Heat from a row of power transistors or current shunts must pass from the back of a circuit board into an aluminium rail of the case, while the copper there, at up to 60 V, stays insulated from it. This part fills the gap.
- Datum: the board's terminal edge and the rail's centreline.
- Rail: 14 mm wide, flat from 14 mm onward. The board ends at 194.
- Gap: 1.2 mm, fixed by five round lands of 6 mm diameter on the rail, at 20, 62, 104, 146 and 188 mm. The board is screwed down on them.
- Soldered copper stands off the board from 10.5 mm on either side of the centreline.
- At most 1 K/W over each 42 mm of length.
- It must press on both faces despite small errors in flatness, without bending the board.
- Laid in by hand, then surrounded by poured resin.
- 12,000 a year.

The gap has to stay filled with an insulator that yields, which points to soft, ceramic-filled silicone sheet. At 1.5 mm it is squeezed by 0.3 mm, a fifth, when the board reaches the lands. That takes up errors in flatness without loading the board much.

Over 42 mm of rail, less one hole, about 555 mm² conducts. With 3 W/mK and 1.2 mm, the resistance is 1.2 / (3 x 0.555) = 0.72 K/W.

The pad is 16 mm wide, so it covers the rail's edges by 1 mm on each side and still stays 2.5 mm from the soldered copper. It runs from 13 to 195 mm and so covers the board right to its end.

Five 6.5 mm holes drop over the lands and locate it with no other fixing. The outline is flat and plain, so a steel-rule die cuts it in one stroke.

The model, in build123d:

```python
"""Thermal pad."""

from build123d import *

RAIL_W = 14
LAND_D = 6
PAD_T, PAD_W, PAD_Y, PAD_L, PAD_R, PAD_HOLE = 1.5, RAIL_W + 2, 13, 182, 1, LAND_D + 0.5  # squeezed by a fifth, to the lands' height
PHASE_PITCH, FIRST_SCREW = 42, 20
SCREW_YS = [FIRST_SCREW + k * PHASE_PITCH for k in range(5)]

# drawn at its free thickness, so that it stands 0.3 into the board
with BuildPart() as pad:
    with BuildSketch():
        with Locations((0, PAD_Y)):
            RectangleRounded(PAD_W, PAD_L, PAD_R, align=(Align.CENTER, Align.MIN))
        with Locations(*[(0, y) for y in SCREW_YS]):
            Circle(PAD_HOLE / 2, mode=Mode.SUBTRACT)
    extrude(amount=-PAD_T)

result = pad.part
```
